The electrical cabinet of a bench machine has a front and a rear panel, and needs a cover for its top and both sides. There is 230 V inside, so it may come off only with a tool. One person should be able to lift it away for service. A live wire that comes loose could touch it, so it must be earthed: a lead with an M4 eye comes from the rear panel's earth stud.

Datum: the deck's top, on the centreline, at the front panel's face; y rearward, z up. The deck is 400 wide, and the cover must not stand out past it. The panels are 396 wide and 323 high, with their outer faces at y 0 and 270. Threaded M4 points face outward on both sides: on the panels at y 13 and 257, z 60 and 262, and on rails along the deck at y 70 and 200, z 11. The cover is painted, and hands meet its edges. 200 a year.

One sheet with two bends closes all three sides and leaves no seam. It is steel DC01, 1.5 mm thick, laser-cut, bent and powder-coated. It weighs (325 + 400 + 325) x 270 x 1.5 mm³ x 7.85 g/cm³ = 3.3 kg, which one person lifts with ease.

Outside it is 400 wide and 325 high, flush with the deck. Inside that leaves 397 x 323.5, so it clears the panels by 0.5 mm on each side and on top. This room is for paint and bending error. The sides are flexible enough for the screws to draw them in against the panels.

Six screws a side hold it. The two low ones go into the deck's rails, so the long lower edge can't stand open between the panels. The holes are 5 mm for M4, which gives 0.5 mm of float each way. The bends have a 3 mm inner radius, and the edges are broken 0.2 mm for the hands.

Screws on paint are no sure earth. So an M4 stud is welded to the roof's inner face, 182 to the right of the centreline at y 170, and takes the earth lead. It is a bought part, which the program doesn't draw. It must be welded on before the cover is painted, with its thread and flange masked from the powder.

The part in CadQuery (millimetres):

```python
"""Cabinet cover."""

import cadquery as cq


def both(size, middle=0):
    return middle - size, middle + size


WIDTH = 400
SHEET = 1.5
EDGE_BREAK = 0.2                                # blanks too large to tumble are brushed on both faces before they are bent
REAR = 270                                      # depth of the cabinet
CABINET_H, COVER_R = 325, 3
PANEL_FIX = 13                                  # screws from the panel's face
PANEL_NUT_Z = (60, 262)
RAIL_Y = REAR / 2
RAIL_NUT_Z = 11
RAIL_NUTS = both(65)

COVER_SCREWS = [(y, z) for y in (PANEL_FIX, REAR - PANEL_FIX) for z in PANEL_NUT_Z] + [(RAIL_Y + y, RAIL_NUT_Z) for y in RAIL_NUTS]


def block(width, height, radius):
    """A block as deep as the cabinet, with its upper corners rounded."""
    return (
        cq.Workplane("XY")
        .box(width, REAR, height, centered=(True, False, False))
        .edges("|Y and >Z")
        .fillet(radius)
    )


cover = block(WIDTH, CABINET_H, COVER_R + SHEET).cut(block(WIDTH - 2 * SHEET, CABINET_H - SHEET, COVER_R))

# Breaks the edges of the bent sheet's outline, on both faces
cover = (
    cover.faces("<Y or >Y or <Z")
    .edges()
    .filter(lambda edge: abs(edge.Length() - SHEET) > 0.01)
    .chamfer(EDGE_BREAK)
)

screw_holes = cq.Workplane("YZ").pushPoints(COVER_SCREWS).circle(5 / 2).extrude(WIDTH, both=True)

result = cover.cut(screw_holes)
```
